- Sliding bolt of a door latch. It gets behind a fixed roller and draws the door onto its seal; pushing the door shut must also drive it back. About 35 closings a shift, greased yearly.
- Datum: x = 0 under the lever's pin, positive toward the roller; z = 0 on the bronze plate it slides on, positive away from the door.
- Channel, in stainless 304: 20 wide, 12.1 high, from x = -26, where its corners have a 4.5 radius, to its mouth at x = 27. The bronze plate ends at x = 24.8.
- Roller: 12 diameter, axis at x = 39, z = 18 when latched. Room for the tip up to x = 50.
- Lever finger: 10 diameter, 8 wide, on a 17 mm radius about z = 24. It drives the bolt both ways, from x = 7.2 (latched) to -5.8.
- Spring: 7.5 outside, axis z = 6, pushing toward the roller from x = -30; 24 long when latched.
- Loads: 440 N from the roller, up to 300 N along the bolt.
- 60 a year.

The nose has two slopes. Toward the door it is cut at 50 degrees, so the roller pushes the bolt back when the door is swung shut. On the other face a ramp rises 1 mm in 3.5 and draws the door in. Latched, the roller stands 0.5 mm past the ramp, on the flat, where the seal cannot push the bolt out.

The roller touches along a line: √(23 N/mm x 110 000/(π x 6)) = 370 MPa. Soft stainless would gall there, so I take 420 and harden it all over. The tail needs it too: the roller bears 14.2 mm beyond the plate's end, which presses the tail up against the channel's roof with 440 N x 14.2/37.8 = 165 N.

The bolt is 56 long, 19.8 wide and 12 thick, with 0.1 mm of play at each flank and under the channel's roof. It is milled from flat bar on its edge, and the sliding faces are ground. A slot 10.1 long takes the finger with 0.1 mm of play, so the lever moves it both ways. An 8 mm bore, 7 deep in the tail, guides the spring.

CAD program (CadQuery, mm):

```python
"""Latch bolt, drawn latched. Here z = 0 is at mid-thickness, 6 mm above the plate it slides on."""

from math import radians, sin
import cadquery as cq

LATCH_SLOT = 20
FINGER_R, FINGER_D, FINGER_W, FINGER_LEAN, FINGER_PLAY = 17, 10, 8, 25, 0.1  # the lever's finger drives the bolt both ways
FINGER_X = FINGER_R * sin(radians(FINGER_LEAN))
BOLT_T = 12
BOLT_XS = (-13, 43)
LATCH_SPRING_XS = (-30, -6)
FINGER_SLOT = FINGER_W + 4.5
BOLT_CHAMFER = 0.5
BOLT_TAIL_R = 5
LATCH_SPRING_BORE = 8
BOLT_RAMP = (3.5, 1)  # length and rise: it gets under the roller before the seal is squeezed; latched, the roller stands on the flat behind it
BOLT_NOSE = [(-8.7, -BOLT_T / 2), (0, 4.5), (0, BOLT_T / 2 - BOLT_RAMP[1]), (-BOLT_RAMP[0], BOLT_T / 2)]  # at 50 degrees, so that the door can be pushed shut
BOLT_OUTLINE = [(BOLT_XS[0], -BOLT_T / 2), *[(BOLT_XS[1] + x, z) for x, z in BOLT_NOSE], (BOLT_XS[0], BOLT_T / 2)]

(tail, tip), side = BOLT_XS, LATCH_SLOT / 2 - 0.1

blank = cq.Workplane("XY", origin=(tail, 0, 0)).box(tip - tail, 2 * side, BOLT_T, centered=(False, True, True))
profile = cq.Workplane("XZ").polyline(BOLT_OUTLINE).close().extrude(LATCH_SLOT / 2, both=True)
rounded_tail = blank.edges("|Z and <X").fillet(BOLT_TAIL_R)
finger_slot = (
    cq.Workplane("XY", origin=(FINGER_X, 0, 0))
    .box(FINGER_D + FINGER_PLAY, FINGER_SLOT, BOLT_T)
    .edges("|Z")
    .fillet(2.2)
)
spring_bore = (
    cq.Workplane("YZ", origin=(tail, 0, 0))
    .circle(LATCH_SPRING_BORE / 2)
    .extrude(LATCH_SPRING_XS[1] - tail)
)

result = (
    blank.edges("|X")
    .chamfer(BOLT_CHAMFER)
    .intersect(profile)
    .intersect(rounded_tail)
    .cut(finger_slot)
    .cut(spring_bore)
)
```
